- Job: the rear half of the round outer case of an upright tube furnace. It encloses fibre insulation of 351 mm diameter and carries about 8 kg of guards, terminals and connector rails.
- Datum: furnace axis at mid-height; 0° is right, 90° is rear. The case splits at 0° and 180°.
- End plates: inner faces at ±361 mm, held apart by tie rods. The case must not take over the rods' job.
- Fixing posts: faces at radius 185.7 mm, M4 threads 15 mm from each plate at 2°, 90° and 178°.
- Heater leads come out at 0°, 90° and 180°, within ±310 mm. Thermocouples of 3 mm come out at 45° and 135°, six on each line, at every fourth of 24 zones that lie 25.4 mm apart.
- Guard ribs: M5 screws at 12°, 78°, 102° and 168°, at ±327.5 mm.
- Connector rails: three screws each at 50° and 130°, at 0 and ±316 mm.
- Earth points, M5: 20° and 110°, at −302 mm.
- Guard edges pass at radius 188 mm.
- About 100 °C, room air. 12 a year.

Between the posts' faces at 185.7 mm and the guard edges at 188 mm there is room for little more than a sheet. I take 1.2 mm stainless 304, which stays clean at 100 °C without paint. Rolled to 187 mm outside radius, the curve gives it the stiffness to carry 8 kg.

Every opening is laser-cut in the flat blank, so a dozen a year need no tooling and no drilling on a curve. The leads pass through slots 16 mm wide and 620 mm high. The two slots at the seams are shared with the other half, so the case can close around wired heaters. Both thermocouple lines are pierced with 6 mm holes at all 24 zone heights; only every fourth is used, but both halves can then share these lines.

The half is 721.5 mm high. Standing on the lower plate, it ends 0.5 mm below the upper one, so the plates seat on the tie rods and not on the case.

The rib holes are 6.4 mm, for clinch nuts, because 1.2 mm of sheet is too thin for an M5 thread.

The part in CadQuery (millimetres):

```python
"""Rear shell."""

import math

import cadquery as cq

M4 = 4
M5 = 5
CLEAR = {M4: 4.5}  # holes for screws
PILOT = 3.3  # for tapping screws
CLINCH_SHANK = 6.4
ZONES, ZONE = 24, 25.4
HEATED = ZONES * ZONE
ZONE_ZS = [(k + 0.5) * ZONE - HEATED / 2 for k in range(ZONES)]
SHELL_R, SHELL_T, SHELL_H, SEAM_ANGLE = 187, 1.2, 722, 0.05
SHELL_GAP = 0.5  # the shell stands on the lower plate and ends so far under the upper one, which seats on the tie rods
SHELL_SCREW_Z, SHELL_SCREW_ASIDE = 15, 2  # each half is screwed at both ends, in its middle and so many degrees from its seams
LEAD_SLOT = (16, 620, 4)  # openings for the lead rods
GUARD_H = 670
RIB_T = 15
RIB_SCREW_ANGLE = 12
RIB_Z = (GUARD_H - RIB_T) / 2
SHELL_STUD_ANGLE, SHELL_STUD_Z = 20, -302  # an earth stud behind each guard
RAIL_FOOT_ANGLE = 5
RAIL_SCREW_ZS = (-316, 0, 316)
RAIL_HANDS = {45: 1, 135: -1}  # each rail's angle, and the side of its thermocouples on which it stands
PROBE_HOLE = 6
BOTH = (-1, 1)


def polar(r, angle):
    a = math.radians(angle)
    return r * math.cos(a), r * math.sin(a)


def drill(body, angles, zs, d):
    """Radial holes through the shell, at each angle and height."""
    for angle in angles:
        x, y = polar(1, angle)
        r = SHELL_R - 2 * SHELL_T
        plane = cq.Plane(origin=(r * x, r * y, 0), xDir=(-y, x, 0), normal=(x, y, 0))
        body = body.cut(cq.Workplane(plane).pushPoints([(0, z) for z in zs]).circle(d / 2).extrude(4 * SHELL_T))
    return body


inner = SHELL_R - SHELL_T
shell = (
    cq.Workplane("XY", origin=(0, 0, -SHELL_H / 2))
    .moveTo(*polar(inner, SEAM_ANGLE))
    .lineTo(*polar(SHELL_R, SEAM_ANGLE))
    .threePointArc((0, SHELL_R), polar(SHELL_R, 180 - SEAM_ANGLE))
    .lineTo(*polar(inner, 180 - SEAM_ANGLE))
    .threePointArc((0, inner), polar(inner, SEAM_ANGLE))
    .close()
    .extrude(SHELL_H - SHELL_GAP)
)

width, height, corner = LEAD_SLOT
slot = (
    cq.Workplane("YZ", origin=(SHELL_R - 4 * SHELL_T, 0, 0))
    .rect(width, height)
    .extrude(8 * SHELL_T)
    .edges("|X")
    .fillet(corner)
)
for a in (0, 90, 180):
    shell = shell.cut(slot.rotate((0, 0, 0), (0, 0, 1), a))

shell_screw_zs = [s * (SHELL_H / 2 - SHELL_SCREW_Z) for s in BOTH]
rib_angles = (RIB_SCREW_ANGLE, 90 - RIB_SCREW_ANGLE, 90 + RIB_SCREW_ANGLE, 180 - RIB_SCREW_ANGLE)

shell = drill(shell, RAIL_HANDS, ZONE_ZS, PROBE_HOLE)
shell = drill(shell, (SHELL_SCREW_ASIDE, 90, 180 - SHELL_SCREW_ASIDE), shell_screw_zs, CLEAR[M4])
shell = drill(shell, (SHELL_STUD_ANGLE, 90 + SHELL_STUD_ANGLE), [SHELL_STUD_Z], M5)
shell = drill(shell, rib_angles, [s * RIB_Z for s in BOTH], CLINCH_SHANK)
shell = drill(shell, [a + hand * RAIL_FOOT_ANGLE for a, hand in RAIL_HANDS.items()], RAIL_SCREW_ZS, PILOT)

result = shell
```
